A sliding bolt holds a door handle's lever shut until a key draws it back. Datum: the key's axis, y up, z out from the door's face.

The lever's 4 mm pin comes in along z and rests at y -33, z 10.5. It must push past the bolt without the key. The bolt slides along y between guides 18.4 mm apart, on a floor at z 3.5 and under a cover at z 16 that ends at y -21.5. The cover stands on four posts, 6.5 mm in diameter, at x ±9.5 and y ±18; from the lower two down, a fence on the floor leaves the bolt 13 mm. A key driver lies between z 13.8 and 15.8. At rest it reaches y ±6.5, and when turned ±11.6; its screw head comes down to z 10.8. A spring 11 mm in diameter pushes the bolt down with about 7 N, centred at z 9.75.

Someone pulling on the locked lever loads the pin with 170 N outward. Room at the pin: z 25, and y -36. Greased; 3,000 a year.

The hooked nose, slide plate and two walls come out of one zinc die casting. A core from below forms the nose's underside.

The nose reaches y -35, so it covers the pin's full 4 mm, with 0.3 mm between them. Its outer face slopes at 30 degrees to the pin's path, so the pin wedges the bolt aside.

The driver pushes a 3 mm wall whose face is at y 6.5. That moves the bolt 5 mm and leaves the nose 1 mm clear of the pin. The same wall takes the spring. A second wall, with its face at y -17, still clears the driver's other end by about 0.5 mm after that travel.

Both walls slide 0.2 mm under the cover and hold the bolt down. The plate, 4 mm thick, is weakest just outside the second wall, where it is 12 mm wide: 170 × 13 / 32 = 69 MPa, which zinc bears briefly.

The model, in CadQuery:

```python
"""Latch bolt. The driver pushes its rear wall; its nose has a steep lead-in for the latch pin."""

from math import radians, tan
import cadquery as cq

DRAFT = 1
ROOT_R = 0.6
PLAY = 0.2
FLOOR_Z = 3.5
PIN_D = 4
SLIDE_T = 3
SLIDE_Z = FLOOR_Z + PLAY / 2
INSERT_SEAT = 22
ADAPTER_Z = 16
HUB_R = 6.5
THROW = 5
BOLT_W = 18
BOLT_T = 4
NOSE_W = 12
BOLT_END = HUB_R + SLIDE_T
LATCH_Y, LATCH_Z, LEAD_IN = -33, 10.5, 30
NOSE_Z = LATCH_Z + PIN_D / 2 + 0.3


def slab(width, length, y, height):
    """A drafted block on the slide level, with its rear edge at y."""
    return (
        cq.Workplane("XY", origin=(0, y - length / 2, SLIDE_Z))
        .rect(width, length)
        .extrude(height, taper=DRAFT)
    )


tip, root = LATCH_Y - PIN_D / 2, LATCH_Y + PIN_D / 2 + 0.5
top = NOSE_Z + 1 + THROW / tan(radians(LEAD_IN))
bolt = (
    cq.Workplane("YZ")
    .polyline([
        (root + 0.3, SLIDE_Z), (0, SLIDE_Z), (0, SLIDE_Z + BOLT_T), (root + 4.5, SLIDE_Z + BOLT_T),
        (root + 2.5, top), (tip + THROW, top), (tip, NOSE_Z + 1), (tip, NOSE_Z), (root, NOSE_Z),
    ])
    .close()
    .extrude(NOSE_W, both=True)
)
bolt = bolt.intersect(slab(NOSE_W, -3 * tip, -1.5 * tip, INSERT_SEAT))
bolt = bolt.union(slab(BOLT_W, 2 * BOLT_END + THROW + PLAY, BOLT_END, BOLT_T))

# both walls slide under the cover
for y, width in ((BOLT_END, BOLT_W), (-HUB_R - 2 * THROW - 0.5, NOSE_W)):
    bolt = bolt.union(slab(width, SLIDE_T, y, ADAPTER_Z - PLAY - SLIDE_Z))

# The inside corners at which the walls and the nose rise from the plate run across its full width.
result = (
    bolt.edges("|X")
    .filter(lambda e: abs(e.Center().z - SLIDE_Z - BOLT_T) < 0.01 and e.Length() > NOSE_W / 2)
    .fillet(ROOT_R)
)
```
